Design the body of a juice press lever; the hinge axis is the datum. Two brackets, 28.6 mm wide over their bush flanges, carry it there. A plunger of the same width hangs 67 mm ahead and swings below. Both pins have a 5.9 mm shank and a 5 mm tail that is rolled over one side.

A 20 mm handle tube lies on the line through both axes. It is held by an inner anchor, 29.3 mm wide, whose face is 135 mm ahead and whose 4 mm rivets sit 86.5 mm ahead, 7.5 mm above and below that line. The tube must not touch the lever's body.

Pressing bends the lever with 28 N·m at the plunger's pin. When it is fully open, stop faces on the brackets lie square to it, in the plane through the hinge axis, 11 to 16 mm above the axis. They push with 415 N each. Wet kitchen use; 30,000 a year.

The plunger has to swing out underneath, so the section is an inverted channel: 32 mm wide, 32 mm deep and 137 mm long to the front, in 1.2 mm S355. At the plunger's pin 28 N·m gives about 50 MPa. Inside it measures 29.6 mm, which leaves 0.5 mm beside each bush flange.

The web ends exactly on the hinge line, so its cut end lands flat on the stop faces; the sides run on 8.5 mm to surround the pin. A folded tab closes the front. Its 21 mm hole clears the handle by 0.5 mm all round, so the anchor takes the load.

Each pin has a larger hole in one side and a smaller one in the other, for shank and tail. The rivet holes are 4.3 mm before coating. A progressive die makes the whole shape, with open seams at the tab instead of welds. Then it is tumbled and powder coated.

The model, in CadQuery:

```python
"""Lever. Origin: on the hinge axis."""

import cadquery as cq

X, Y, Z = cq.Vector(1, 0, 0), cq.Vector(0, 1, 0), cq.Vector(0, 0, 1)
LEVER_T = 1.2
BEND_R = 1.5  # inside radius of the bends
LEVER_BEND = BEND_R + LEVER_T  # outside radius
SEAM = 0.3
TUBE_D = 20
RIVET_HOLE = 4.3
PIN_D, PIN_TAIL, PIN_PLAY = 5.9, 5, 0.3  # shoulder pins, undersize to run free in bushes that sit in punched holes; the coat takes 0.1 of their play in the lever
LEVER_L, LEVER_W, LEVER_H = 137, 32, 32
EAR, EAR_ROOT, EAR_TOP = 8.5, 4, 7.5  # the ear's reach behind the hinge; its root and top below the web
EAR_R, CHIN_R, NOSE_R = 11, 14, 3
PIN_AT, ANCHOR_RIVET_AT, ANCHOR_RIVET_PITCH = 67, 86.5, 15
NOSE_HOLE = TUBE_D + 1


def both_sides(half):
    """A symmetric outline from its +x half."""
    return half + [(-x, *rest) for x, *rest in reversed(half)]


WEB_HALF = LEVER_W / 2 - LEVER_BEND
LEVER_NOSE = both_sides([(WEB_HALF, LEVER_BEND), (LEVER_W / 2 - LEVER_T, LEVER_BEND + BEND_R), (LEVER_W / 2 - LEVER_T, LEVER_H, NOSE_R)])
LEVER_SIDE = [(LEVER_L - LEVER_BEND, LEVER_BEND), (LEVER_L - LEVER_T - SEAM, LEVER_BEND + BEND_R), (LEVER_L - LEVER_T - SEAM, LEVER_H, NOSE_R),
              (-EAR, LEVER_H, CHIN_R), (-EAR, EAR_TOP, EAR_R), (0, EAR_ROOT, LEVER_T / 2), (0, LEVER_BEND)]
ANCHOR_RIVETS = (ANCHOR_RIVET_PITCH / 2, -ANCHOR_RIVET_PITCH / 2)
LEVER_HOLES = {side: [(at, LEVER_H / 2, d + PIN_PLAY) for at in (0, PIN_AT)] + [(ANCHOR_RIVET_AT, LEVER_H / 2 + v, RIVET_HOLE) for v in ANCHOR_RIVETS]
               for side, d in ((1, PIN_TAIL), (-1, PIN_D))}
NOSE_HOLES = [(0, LEVER_H / 2, NOSE_HOLE)]


def outline(corners, holes=()):
    """A sketch from corners (x, y) or (x, y, radius), with round holes."""
    points = [corner[:2] for corner in corners]
    face = cq.Sketch().polygon(points + points[:1])
    for x, y, *radius in corners:
        if radius:
            face = face.reset().vertices(cq.selectors.NearestToPointSelector((x, y, 0))).fillet(radius[0])
    for x, y, d in holes:
        face = face.reset().push([(x, y)]).circle(d / 2, mode="s")
    return face.reset()


def flange(corner, along, inward, corners, holes=()):
    """A right-angle bend down from the web and the flange beyond it. The two outer faces, run on, would meet at corner.
    inward is 1 if the metal lies on the +normal side of the outer face, -1 if behind it."""
    corner = cq.Vector(*corner)
    start, end = corners[0][0], corners[-1][0]
    t, radius = inward * LEVER_T, inward * LEVER_BEND
    plate = (
        cq.Workplane(cq.Plane(corner, along, along.cross(-Z)))
        .placeSketch(outline(corners, holes))
        .extrude(t)
    )
    bend = (
        cq.Workplane(cq.Plane(corner - Z * LEVER_BEND, along, -Z))
        .polyline([(start, 0), (end, 0), (end, -t), (start, -t)])
        .close()
        .revolve(90, (0, -radius), (-inward, -radius))
    )
    return plate.union(bend)


lever = (
    cq.Workplane("XY", origin=(0, LEVER_BEND - LEVER_L, LEVER_H / 2 - LEVER_T))
    .box(2 * WEB_HALF, LEVER_L - LEVER_BEND, LEVER_T, centered=(True, False, False))
)
lever = lever.union(flange((0, -LEVER_L, LEVER_H / 2), X, 1, LEVER_NOSE, NOSE_HOLES))
for side in (1, -1):
    lever = lever.union(flange((side * LEVER_W / 2, 0, LEVER_H / 2), -Y, -side, LEVER_SIDE, LEVER_HOLES[side]))

result = lever
```
